A toy robot dog of up to 500 g has a tail that rises from its hard plastic back and curves to the rear. Children grab it, and the toy falls on it.

Requirements, from the vertical axis of the root, with height zero at the socket's floor:
- The socket is round, 10.9 mm across at its floor, and opens upward with 1° of draft. Ahead of the axis it has a flat at 4.05 mm, 1.95 mm high. The back slopes, so the socket is about 6 mm deep at the front and has almost no wall behind.
- The floor is 1.5 mm thick, with a 2.8 mm hole on the axis. A 2.6 x 8 mm thread-forming screw, of which 2.1 mm is its point, can be driven from below.
- The tail must not turn, and must survive a 90 N pull.
- It must give way when hit and have no sharp end.
- It may reach 40 mm behind the axis.
- Indoor use; 200,000 a year.

A tail that is grabbed and fallen on should bend, so I mould it in TPU. A stiff plastic would pass each knock on to the socket.

The root is 10.8 mm across, 0.1 mm less than the socket. A flat 4 mm ahead of the axis and 2 mm high stops it turning. The screw enters a 1.9 mm hole, 7 mm deep. It reaches 6.5 mm into the tail, but 2.1 mm of that is its point, so the full thread holds over 4.4 mm. At 90 N straight up it sees 90 / (3.14 x 2.6 x 4.4) = 2.5 MPa in shear. A pull to the rear is worse: it acts about 9 mm above the floor, where the tail bends, and tips the root about its rear edge, 5.4 mm from the screw. The screw then takes about 90 x 9 / 5.4 = 150 N, and its thread 4.2 MPa. TPU doesn't shear at that, but it is soft enough to stretch off the thread, so the sum doesn't show that the screw holds. The pull still has to be tested, upward and to the rear; before the mould is ordered, the screw must hold 150 N in a block of the same TPU.

Above the root the tail slims to about 8 mm, so it flexes there, and ends in a ball 9.4 mm across. It reaches 33 mm behind the axis. The whole curve lies in one upright plane, so the mould parts along that plane, and a single slide forms the root's face and the screw hole.

The part in CadQuery (millimetres):

```python
"""Tail. x points forward and z up; the root's axis stands at x = -78, y = 0, and the socket's floor lies at z = 30.2."""

import math
import cadquery as cq

HOLE_DRAFT = 0.6
GAP = 0.1
LEAD_IN = 0.2
SCREW_LENGTH, SCREW_PILOT = 8, 1.9
TIP_ROOM = 0.5                   # the least room under a screw's tip
TAIL_X, TAIL_SEAT = -78, 30.2
TAIL_ROOT, TAIL_FLAT, TAIL_FLOOR = 5.4, (4, 2), 1.5                   # radius; its flat, from the middle and high
TAIL = ((TAIL_X, TAIL_SEAT, TAIL_ROOT, 0), (-78, 33.5, TAIL_ROOT, 4), (-78.3, 37, 5.2, 8), (-81.5, 39.5, 3.9, 38), (-87, 43.3, 4, 55),
        (-95, 46.6, 4.1, 80), (-102, 46.4, 4.4, 100), (-106.5, 45.2, 4.7, 108))             # x, z, radius, lean


def tan(degrees):
    return math.tan(math.radians(degrees))


def pilot(depth):
    """The hole that a screw cuts its thread in, up from the tail's seat."""
    end = SCREW_PILOT / 2
    r = end + (depth - LEAD_IN) * tan(HOLE_DRAFT)
    return (
        cq.Workplane("XZ", origin=(TAIL_X, 0, TAIL_SEAT))
        .polyline([(0, -GAP), (r + LEAD_IN, -GAP), (r + LEAD_IN, 0), (r, LEAD_IN), (end, depth), (0, depth)])
        .close()
        .revolve(360, (0, 0), (0, 1))
    )


def blend(rows, t):
    """The row at t, 0 to 1, on the cubic B-spline of these control rows."""
    spans = len(rows) - 3
    knots = [min(max(k - 3, 0), spans) for k in range(len(rows) + 4)]
    i = min(int(t * spans), spans - 1)
    near = list(rows[i:i + 4])
    for level in (1, 2, 3):
        for j in range(3, level - 1, -1):
            share = (t * spans - knots[i + j]) / (knots[i + j + 4 - level] - knots[i + j])
            near[j] = [a + (b - a) * share for a, b in zip(near[j - 1], near[j])]
    return near[3]


def tail_flat():    # it keeps the tail from turning
    start, top, high = TAIL_X + TAIL_FLAT[0], TAIL_SEAT + TAIL_FLAT[1], TAIL_FLAT[1] + 1
    return (
        cq.Workplane("XZ")
        .polyline([(start, top), (start - high * tan(HOLE_DRAFT), top - high), (start + 3, top - high), (start + 3, top)])
        .close()
        .extrude(TAIL_ROOT, both=True)
    )


def polar(radius, degrees, centre=(0, 0)):
    return centre[0] + radius * math.cos(math.radians(degrees)), centre[1] + radius * math.sin(math.radians(degrees))


rows, rounds = [blend(TAIL, k / 16) for k in range(17)], []
x, z, radius, lean = rows[-1]
for a in (18, 36, 54, 70, 84):    # the tip is a ball
    on, across = polar(radius, 90 - a)
    rows.append((*polar(on, 90 + lean, (x, z)), across, lean))

for x, z, radius, lean in rows:
    side, along = polar(1, 180 + lean), polar(1, 90 + lean)
    plane = cq.Plane((x, 0, z), (side[0], 0, side[1]), (along[0], 0, along[1]))
    rounds.append(cq.Workplane(plane).circle(radius).val())

tail = (
    cq.Workplane(obj=cq.Solid.makeLoft(rounds))
    .cut(tail_flat())
    .cut(pilot(SCREW_LENGTH - TAIL_FLOOR + TIP_ROOM))
)

result = tail
```
